Three small axes of a robot arm are driven by 400 W servo motors through toothed belts, HTD 5M and 10 mm wide. We need the wheel on the motor's shaft, the same for all three. The driven wheels have 40 and 22 teeth and the ratios must be 1.6 and 0.88. Measured from the motor's mounting face, the 14 mm shaft has a hardened ring, 20 mm across, that ends at 8.5 mm; the shaft itself ends at 30 with an M5 thread in it. A 5 mm wide key lies between 11 and 27 and stands 2 mm out of the shaft. The belt's middle runs at 24.75 mm. A separate disc, screwed on the shaft's end with 4 kN, will guide the belt on the outer side. Torque peaks at 3.8 N·m and speed at 5,000 rpm, in a dry, closed bay. That makes 1,200 wheels a year.

Both ratios give the same wheel: 40 / 1.6 and 22 / 0.88 are each 25 teeth, so the outside is 38.65 mm. I make it of 6061-T6, turned, with the grooves milled from the open end and the keyway broached, then anodised against belt wear.

The belt runs well out from the motor, so a plain hub, 24 across and 9 long, carries the toothed part outward. A fixed rim of 44 by 1.5 mm guides the belt on the motor side. The teeth are 11.5 wide, which leaves the belt 1.5 of play.

At 22 mm the wheel ends 0.5 beyond the shaft, so the end screw clamps the wheel and doesn't just bottom on the shaft. Its 4 kN goes into the ring over about 128 mm², or 31 MPa. The key bears on 11 mm of straight length: 3,800 / 7 / (11 × 2) = 25 MPa. Aluminium is comfortable with both.

CAD program (FreeCAD, mm):

```python
"""Motor pulley. z = 0 is the hub's end on the hardened ring, 8.5 mm from the motor's mounting face; z runs away from the motor."""

import math
import FreeCAD as App
import Part
from FreeCAD import Vector


def polar(radius, angle):
    return radius * math.cos(math.radians(angle)), radius * math.sin(math.radians(angle))


LEAD_IN = 0.5


def spun(profile):
    """The solid of a closed (diameter, z) profile about z."""
    points = [Vector(d / 2, 0, z) for d, z in profile]
    face = Part.Face(Part.makePolygon(points + points[:1]))
    return face.revolve(Vector(0, 0, 0), Vector(0, 0, 1), 360)


# DIN 6885 A
KEY_SHAFT, KEY_WIDTH, KEY_IN_HUB = 14, 5, 2.3

BELT_PITCH = 5
PITCH_LINE = 0.57
GROOVE_R, GROOVE_DEEP, GROOVE_FLARE, GROOVE_TIP_R = 1.6, 2.2, 6, 0.5
MOTOR_TEETH = 25


def pulley_d(teeth):
    return round(teeth * BELT_PITCH / math.pi - 2 * PITCH_LINE, 2)


TOOTH_WIDTH = 11.5
HUB_D, HUB_END = 24, 9
RIM_D, RIM_END = 44, 10.5


def groove_side(teeth):
    """One side of an HTD 5M groove on the x axis: its root, both ends of its flank, and the middle and end of its tip radius."""
    rim = pulley_d(teeth) / 2
    centre = Vector(rim - GROOVE_DEEP + GROOVE_R, 0, 0)
    up, across = Vector(*polar(1, GROOVE_FLARE), 0), Vector(*polar(1, GROOVE_FLARE + 90), 0)
    beside = centre + across * (GROOVE_R + GROOVE_TIP_R)
    tip = beside + up * (math.sqrt((rim - GROOVE_TIP_R) ** 2 - beside.dot(across) ** 2) - beside.dot(up))
    return [
        centre - Vector(GROOVE_R, 0, 0),
        centre + across * GROOVE_R,
        tip - across * GROOVE_TIP_R,
        tip + Vector(*polar(GROOVE_TIP_R, (GROOVE_FLARE - 90) / 2), 0),
        tip + Vector(GROOVE_TIP_R, 0, 0),
    ]


teeth = MOTOR_TEETH
width = TOOTH_WIDTH
length = RIM_END + width
tooth_d = pulley_d(teeth)

# a chamfer on each corner that stands out, but for the 1.5 mm rim
outside = [
    (HUB_D - 2 * LEAD_IN, 0),
    (HUB_D, LEAD_IN),
    (HUB_D, HUB_END),
    (RIM_D, HUB_END),
    (RIM_D, RIM_END),
    (tooth_d, RIM_END),
    (tooth_d, length - LEAD_IN),
    (tooth_d - 2 * LEAD_IN, length),
]
inside = [
    (KEY_SHAFT + 2 * LEAD_IN, 0),
    (KEY_SHAFT, LEAD_IN),
    (KEY_SHAFT, length - LEAD_IN),
    (KEY_SHAFT + 2 * LEAD_IN, length),
]
piece = spun(outside + inside[::-1])

side = groove_side(teeth)
root, low, high, bend, tip = side
_, low_2, high_2, bend_2, tip_2 = [Vector(p.x, -p.y, 0) for p in side]
out = Vector(1, 0, 0)
profile = Part.Wire([
    Part.Arc(low_2, root, low).toShape(),
    Part.LineSegment(low, high).toShape(),
    Part.Arc(high, bend, tip).toShape(),
    Part.LineSegment(tip, tip + out).toShape(),
    Part.LineSegment(tip + out, tip_2 + out).toShape(),
    Part.LineSegment(tip_2 + out, tip_2).toShape(),
    Part.Arc(tip_2, bend_2, high_2).toShape(),
    Part.LineSegment(high_2, low_2).toShape(),
])
groove = Part.Face(profile).extrude(Vector(0, 0, width))
groove.translate(Vector(0, 0, RIM_END))
grooves = [groove.rotated(Vector(0, 0, 0), Vector(0, 0, 1), 360 * k / teeth) for k in range(teeth)]
piece = piece.cut(grooves)

reach = KEY_SHAFT / 2 + KEY_IN_HUB
keyway = Part.makeBox(reach, KEY_WIDTH, length, Vector(0, -KEY_WIDTH / 2, 0))
piece = piece.cut(keyway)

result = piece.removeSplitter()
Part.show(result)
```
